Camera and lamp wires have to cross an open gap of 16 mm between the robot's body and its camera head, and no water may get in. Both walls have a round seat facing the gap: 14 mm bore, 6 mm deep, on one axis, with a 0.5 mm × 45° lead-in measuring 15 mm at the mouth. Behind each seat a 10 mm way carries on, lined by one silicone sleeve of 10 mm outside diameter that runs through from end to end.

Two side plates hold head and body together, so this part carries no load beyond pressure: 1 m of water outside, or 0.2 bar inside during the leak test. O-rings 11.5 × 1.5 are in stock. The head must pull off forwards. Forty a year.

The two seats and the gap give 28 mm between their floors. I make the tube 27.6 mm long, so it can never hold head and body apart. It is turned from 6061-T6 bar, 13.9 mm outside for an easy slide into the 14 mm seats, with a 10 mm bore for the sleeve.

Each end has a groove 2 mm wide, centred 3 mm from the end, with an 11.7 mm floor. Against the 14 mm seat that leaves 1.15 mm for a 1.5 mm cord, a squeeze of 23%. Even with all 0.4 mm of end play on one side, both O-rings stay well inside their seats.

The wall under a groove is 0.85 mm, enough for a part that sees only 0.2 bar. The edges are chamfered 0.3 mm. Both ends are alike, so it goes in either way round.

The part in build123d (millimetres):

```python
"""Cable tube. Leads the camera and lamp wires, sealed, across the gap between body and head."""

from build123d import *

SEAL_W = 2
SEAL_DEPTH = 1.15
BODY_X1 = 100
TUBE_D = 14
TUBE_BORE = 10
TUBE_SEAT = 6
TUBE_PLAY = 0.1
TUBE_GROOVE_AT = 3
HEAD_X0 = 116
LEAD_IN = 0.3
BOTH = (-1, 1)
TUBE_L = HEAD_X0 - BODY_X1 + 2 * TUBE_SEAT - 0.4
TUBE_OD, TUBE_GROOVE_D = TUBE_D - TUBE_PLAY, TUBE_D - 2 * SEAL_DEPTH

with BuildPart() as tube:
    Cylinder(TUBE_OD / 2, TUBE_L)
    Hole(TUBE_BORE / 2)
    chamfer(tube.edges().filter_by(GeomType.CIRCLE), LEAD_IN)
    with BuildSketch(Plane.XZ):
        with Locations(*[(TUBE_GROOVE_D / 2, s * (TUBE_L / 2 - TUBE_GROOVE_AT)) for s in BOTH]):
            Rectangle(SEAL_W, SEAL_W, align=(Align.MIN, Align.CENTER))
    revolve(axis=Axis.Z, mode=Mode.SUBTRACT)

result = tube.part
```
